Each wrist joint of a collaborative robot ends in an open housing with a drive board and its plugs inside. A cover has to close it, and be pleasant to bump into. Datum: the ends of three pillars, on the joint's axis.

- Pillars: M3 threads on a 53 mm circle, at 60°, 180° and 300°.
- Housing rim: a plane tilted 23°, rising toward 0°, crossing the axis 33.7 mm below the datum; wall 4 mm. A foam gasket fills a 2 mm gap.
- The outside carries on the housing's rounded-square skin: half width 53 mm at −50.7 mm, 51.5 mm at −20.7 mm and 48.5 mm at +12.3 mm.
- Wires loop up between the pillars, so the inside should stay open.
- Screws hidden under a stick-on badge 0.5 mm thick.
- Splash-proof with its gasket; knocks from any side.
- 3,000 a year.

At 3,000 a year a mould pays, and ABS gives a tough, light shell. The shell's wall is 2.5 mm, and the top edge has a 5 mm radius for whoever bumps into it.

The lower edge is cut parallel to the tilted rim, 2 mm above it, for the gasket. The top ends 12.3 mm above the pillars. That is room for a badge recess 3 mm deep, with three screw pockets below it. Each pocket leaves a 2 mm floor under the M3 head, and a tube-like wall round it, so the space between the pillars stays free for the wires.

Knocks go to the housing before they bend the pillars far: four ribs, 1 mm thick at the nose, reach 4 mm past the rim and stand 0.6 mm inside its wall. They also centre the cap while the screws are started. Until a nose touches, the pillars alone hold the cap: over 0.6 mm toward a rib, and over about 1.2 mm toward 0° or 180°, which lie 60° from the nearest ribs. Whether the pillars spring back from that is still to be tried. The sprue's 5 mm hole is under the badge.

The ribs are thin for the mould's sake. From 1.8 mm at the nose, with 0.5° of draft a side, the longer two would grow to 2.8 mm under the top, on a 2.5 mm wall, and with 1.5 mm root fillets they would leave sink marks outside. From 1 mm, with 0.25° a side, they grow to 1.5 mm, which is 60% of the wall, and their root fillets are 0.5 mm. With so little draft, their slots in the mould have to be polished lengthways. That leaves each nose 7 mm² instead of 12.6 mm² to take a knock. Whether it holds is also still to be tried, on a cap milled from ABS before the mould is cut.

The model, in CadQuery:

```python
"""Small cap. z = 0 is the mouth of the joint's housing, and +z runs to the cap's top; the brief's datum, the ends of the pillars, is at z = 140.7."""

import math
import cadquery as cq

socket_r = 51
pillar_pcr = 26.5
seam, slant, top, edge, recess, wall = 107, 23, 153, 5, 35, 4
rows = ((0, 51, 2), (30, 52.7, 2.1), (60, 53.5, 2.2), (90, 53, 2.25), (120, 51.5, 2.25), (153, 48.5, 2.2))
cap_seat = 140.7
PILLAR_START = 60
CAP_WALL = 2.5
RECESS_DEPTH = 3
GASKET_GAP = 2
BOSS_FLOOR = 2
RIB_ANGLES, RIB_W, RIB_T, RIB_NOSE, RIB_ROOT = (60, 120, 240, 300), 7, 1, 4, 0.5
RIB_DRAFT = 0.25  # degrees a side: under the top the longer ribs are 1.5 thick, and leave no sink marks on the wall


def polar(r, angle, z=0):
    return cq.Vector(r * math.cos(math.radians(angle)), r * math.sin(math.radians(angle)), z)


def angles(count, start=0):
    return [start + 360 * k / count for k in range(count)]


def turned(profile):
    """Revolves a profile of (r, z) about the Z axis."""
    return cq.Workplane("XZ").polyline(profile).close().revolve(360, (0, 0, 0), (0, 1, 0))


def squircle_r(half, fullness, angle):
    way = polar(1, angle)
    return half / (abs(way.x) ** fullness + abs(way.y) ** fullness) ** (1 / fullness)


def squircle(z, half, fullness):
    """A circle (fullness 2) that grows toward a rounded square."""
    points = [polar(squircle_r(half, fullness, a), a, z) for a in angles(24, 165)]
    spline = cq.Edge.makeSpline(points, periodic=True, parameters=[float(k) for k in range(len(points) + 1)])
    return cq.Wire.assembleEdges([spline])


def barrel(rows, wall=0):
    return cq.Solid.makeLoft([squircle(z, half - wall, fullness) for z, half, fullness in rows])


def dish(wall=0):
    """The recess for the badge, in the outline of the cap."""
    fullness = rows[-1][2]
    return cq.Workplane(obj=barrel(((top - RECESS_DEPTH - wall, recess - 2 + wall / 2, fullness),
                                    (top + 1, recess + 0.7 + 1.2 * wall, fullness))))


def wall_spot(solid, start, way):
    """Where a ray from the axis leaves the barrel."""
    inside = cq.Edge.makeLine(start, start + way * 100).intersect(solid)
    return max((v.Center() for v in inside.Vertices()), key=way.dot)


def cap_ribs(width, height):
    """Ribs whose noses reach into the housing, so that a knock on the cap doesn't bend the pillars far."""
    housing = barrel(rows, wall)
    spread = 2 * height * math.tan(math.radians(RIB_DRAFT))
    ribs = []
    for a in RIB_ANGLES:
        out = polar(1, a)
        rim = wall_spot(housing, cq.Vector(0, 0, seam), cq.Vector(out.x, out.y, out.x * math.tan(math.radians(slant))))
        tip = cq.Plane(rim + out * (width / 2 - RIB_W - 0.6) - cq.Vector(0, 0, RIB_NOSE), out, (0, 0, 1))
        ribs.append(
            cq.Workplane(tip)
            .rect(width, RIB_T)
            .workplane(offset=height)
            .rect(width + spread, RIB_T + spread)
            .loft()
        )
    return ribs


def rib_root(a):
    """The two fillets between a rib and the wall, lofted along the wall's curve."""
    solid, out = barrel(rows, CAP_WALL - 0.1), polar(1, a)
    face = max(solid.Faces(), key=lambda f: f.Area())
    low, sections = seam + socket_r * out.x * math.tan(math.radians(slant)) - RIB_NOSE, []
    for z in (low + (top - 2 - low) * k / 3 for k in range(4)):
        spot = wall_spot(solid, cq.Vector(0, 0, z), out)
        lean = math.asin(out.cross(face.normalAt(spot)).z)
        c, n = math.cos(lean), math.sin(lean)
        half = (RIB_T - 0.15) / 2 + (z - low) * math.tan(math.radians(RIB_DRAFT))
        stem = 0.6 - (RIB_ROOT + 1.15)
        tee = [
            (stem, -half),
            (half * math.tan(lean), -half),
            *[(x * c - y * n, x * n + y * c) for x, y in ((0, -3.5), (1, -3.5), (1, 3.5), (0, 3.5))],
            (-half * math.tan(lean), half),
            (stem, half),
        ]
        plane = cq.Plane(spot, out, (0, 0, 1))
        wire = cq.Wire.makePolygon([plane.toWorldCoords((x, y, 0)) for x, y in tee], close=True)
        corners = sorted(wire.Vertices(), key=lambda v: (v.Center() - spot).Length)[:2]
        sections.append(wire.fillet2D(RIB_ROOT + 0.3, corners))  # it starts just inside wall and rib, and so fills the corner like RIB_ROOT
    return cq.Workplane(obj=cq.Solid.makeLoft(sections))


pillars = [polar(pillar_pcr, a) for a in angles(3, PILLAR_START)]

# outside
floor = cap_seat + BOSS_FLOOR
outside = cq.Workplane(obj=barrel(rows)).edges(">Z").fillet(edge).cut(dish())
pocket = turned([(0, cap_seat), (1.7, cap_seat), (1.7, floor), (3.2, floor), (3.6, top), (0, top)])
for place in pillars:  # screw pockets under the badge
    outside = outside.cut(pocket.translate(place))

# room
room = (
    cq.Workplane(obj=barrel(rows, CAP_WALL))
    .cut(cq.Workplane("XY", origin=(0, 0, top - CAP_WALL)).rect(200, 200).extrude(50))
    .edges(">Z")
    .fillet(edge - CAP_WALL)
    .cut(dish(CAP_WALL))
)
boss = turned([(0, cap_seat), (4.8, cap_seat), (5.3, top), (0, top)])
for place in pillars:
    room = room.cut(boss.translate(place))
for rib in cap_ribs(2 * RIB_W, top - seam + 25):
    room = room.cut(rib)
for a in RIB_ANGLES:
    room = room.cut(rib_root(a))

# cap
lean = math.radians(slant)
seam_plane = cq.Plane((0, 0, seam), (math.cos(lean), 0, math.sin(lean)), (-math.sin(lean), 0, math.cos(lean)))
above_seam = cq.Workplane(seam_plane).workplane(offset=GASKET_GAP).rect(400, 400).extrude(200)
piece = outside.intersect(above_seam).cut(room)
for foot in cap_ribs(RIB_W, RIB_NOSE + GASKET_GAP + 3):  # the ribs' noses reach past the gasket
    piece = piece.union(foot)

# sprue hole, under the badge
piece = piece.cut(cq.Workplane("XY", origin=(0, 0, top - RECESS_DEPTH)).circle(5 / 2).extrude(-CAP_WALL))

result = piece
```
